Someone in wet gloves opens and shuts this cap at every refill of a drone's 40 L pesticide tank, so it has to work in an eighth of a turn, stay tight when the drone tilts, and let air in as the liquid leaves. The filler neck is 102 mm across with its rim 40 mm above its foot, and carries four thread lugs, each 36° long and 2.4 mm proud, with a lead of 12 mm and their lower flanks centred 33 mm above the foot. A foam ring of 109 x 92 x 3 mm seals on the rim and should be squeezed by a third, an umbrella valve needs an 8.4 mm hole in a 2.5 mm wall, and 30,000 caps are made a year.

PP resists the pesticides and moulds cheaply. Four lugs inside the skirt, each 23° long, turn under the neck's lugs. A 45° turn frees them. On closing, the lugs meet for the last 36 / 2 + 23 / 2 = 29.5° and draw the cap down 29.5 / 360 x 12 = 0.98 mm. The foam touches the rim 1 mm before the end, so a light push on the cap starts them. The underside ends 2 mm above the rim, which squeezes the 3 mm foam by a third.

Inside lugs would normally need a core that unscrews. Here four cores come straight down through slots in the cap's top, just outside the neck, and form the lugs' bearing faces. The mould then simply opens, with 3° where steel meets steel. The foam ring lies under the slots and seals inside them.

The skirt has a 108 mm bore, which clears the neck's lugs by 0.6 mm, and a 2.7 mm wall. A knob 13 mm high with six ribs, and four more ribs near the edge, give gloves a grip. The air valve snaps into the knob's 2.5 mm top.

The part in FreeCAD (millimetres):

```python
"""Tank cap. Its lugs turn under the filler's thread and squeeze the gasket by a third; the vent sits in its knob."""

import FreeCAD as App
import Part
from FreeCAD import Vector
import math

O = Vector(0, 0, 0)
Z = Vector(0, 0, 1)
DRAFT, SHUT_OFF = 1, 3  # of walls; of edges where a die's halves shut on each other
FILLER_D = 102
FILLER_HEIGHT = 40


def sin(degrees):
    return math.sin(math.radians(degrees))


def tan(degrees):
    return math.tan(math.radians(degrees))


def rect(a0, a1, b0, b1):
    return [(a0, b0), (a1, b0), (a1, b1), (a0, b1)]


def centred(width, height):
    return rect(-width / 2, width / 2, -height / 2, height / 2)


def corner(before, at, after, radius):
    """Start, middle and end of the arc that rounds a corner."""
    u, v = (before - at).normalize(), (after - at).normalize()
    half = math.acos(u.dot(v)) / 2
    return at + u * (radius / math.tan(half)), at + (u + v).normalize() * (radius / math.sin(half) - radius), at + v * (radius / math.tan(half))


def sketch(points, height=0, r=0, inset=0, axis="z"):
    """The wire of a counterclockwise polygon across an axis, its corners rounded by r (or by a point's third number), its sides moved in by inset."""
    n, flat = len(points), [Vector(p[0], p[1], 0) for p in points]
    normals = [Z.cross(flat[(k + 1) % n] - flat[k]).normalize() for k in range(n)]
    moved, radii = [], []
    for k in range(n):
        a, b = normals[k - 1], normals[k]
        radius = points[k][2] if len(points[k]) > 2 else r
        p = flat[k] + (a + b) * (inset / (1 + a.dot(b)))
        moved.append(Vector(p.x, p.y, height) if axis == "z" else Vector(p.x, height, p.y))
        radii.append(radius - inset if radius else 0)
    arcs = [corner(moved[k - 1], moved[k], moved[(k + 1) % n], radii[k]) if radii[k] else (moved[k],) for k in range(n)]
    edges = []
    for k in range(n):
        if radii[k]:
            edges.append(Part.Arc(*arcs[k]).toShape())
        edges.append(Part.LineSegment(arcs[k][-1], arcs[(k + 1) % n][0]).toShape())
    return Part.Wire(edges)


def block(points, start, end, r=0, draft=0):
    """A sketch drawn from start to end along Z, leaning in by the draft."""
    far = (end - start) * tan(draft)
    return Part.makeLoft([sketch(points, start, r), sketch(points, end, r, far)], True, True)


def turned(profile):
    """Revolves a profile of (radius, z)."""
    return Part.Face(sketch(profile, axis="y")).revolve(O, Z, 360)


STARTS, LEAD, THREAD_AT, THREAD_DEPTH = 4, 12, FILLER_HEIGHT - 7, 2.4  # the filler's interrupted thread


def thread_lugs(section, half_angle):
    """A lug for each start; the section is (radius, height over the bearing flank)."""
    turns = [half_angle * k / 2 for k in range(-2, 3)]
    wires = [sketch(section, axis="y").rotated(O, Z, turn).translated(Vector(0, 0, THREAD_AT + LEAD * turn / 360)) for turn in turns]
    lug = Part.makeLoft(wires, True, False, False, 8)
    return [lug.rotated(O, Z, 360 * k / STARTS) for k in range(STARTS)]


CAP_SEAL = 2
CAP_SKIRT = FILLER_HEIGHT - 16
CAP_BORE_R = FILLER_D / 2 + THREAD_DEPTH + 0.6
CAP_LUG = 12
CAP_TOP = FILLER_HEIGHT + CAP_SEAL + 2.5


def cap_windows():
    """The cores that form the lugs' bearing flanks come through the cap's top, outside the filler's neck."""
    cores = thread_lugs([(FILLER_D / 2 + 0.5, 0), (CAP_BORE_R + 0.3, 0), (CAP_BORE_R + 0.5, 14), (FILLER_D / 2 + 0.5 - 14 * tan(SHUT_OFF), 14)], CAP_LUG + 3)
    ends = block(centred(2 * FILLER_D, 2 * CAP_BORE_R * sin(CAP_LUG)), THREAD_AT - 1, THREAD_AT + 15, draft=-SHUT_OFF)
    return [core.common(ends.rotated(O, Z, 360 * k / STARTS)) for k, core in enumerate(cores)]


r, under = CAP_BORE_R, FILLER_HEIGHT + CAP_SEAL
part = turned([(r + 0.3, CAP_SKIRT), (r + 3, CAP_SKIRT), (r + 2.7, CAP_TOP, 1), (28, CAP_TOP), (27, CAP_TOP + 13, 3), (4.2, CAP_TOP + 13), (4.2, CAP_TOP + 10.5), (24.6, CAP_TOP + 10.5),
               (25.6, under), (r, under)])
part = part.multiFuse(thread_lugs([(FILLER_D / 2 + 0.6, 1), (r + 1, 1), (r + 1, -4), (FILLER_D / 2 + 0.6, -2)], CAP_LUG - 0.5))
for window in cap_windows():
    part = part.cut(window)
grip = block(rect(26.5, 33, -1.4, 1.4), CAP_TOP - 1, CAP_TOP + 10, r=1, draft=DRAFT)
part = part.multiFuse([grip.rotated(O, Z, 60 * k) for k in range(6)])
rib = block(rect(48, 51, -12, 12), CAP_TOP - 1, CAP_TOP + 8, r=1, draft=2)
part = part.multiFuse([rib.rotated(O, Z, 45 + 90 * k) for k in range(4)])

result = part.removeSplitter()
Part.show(result)
```
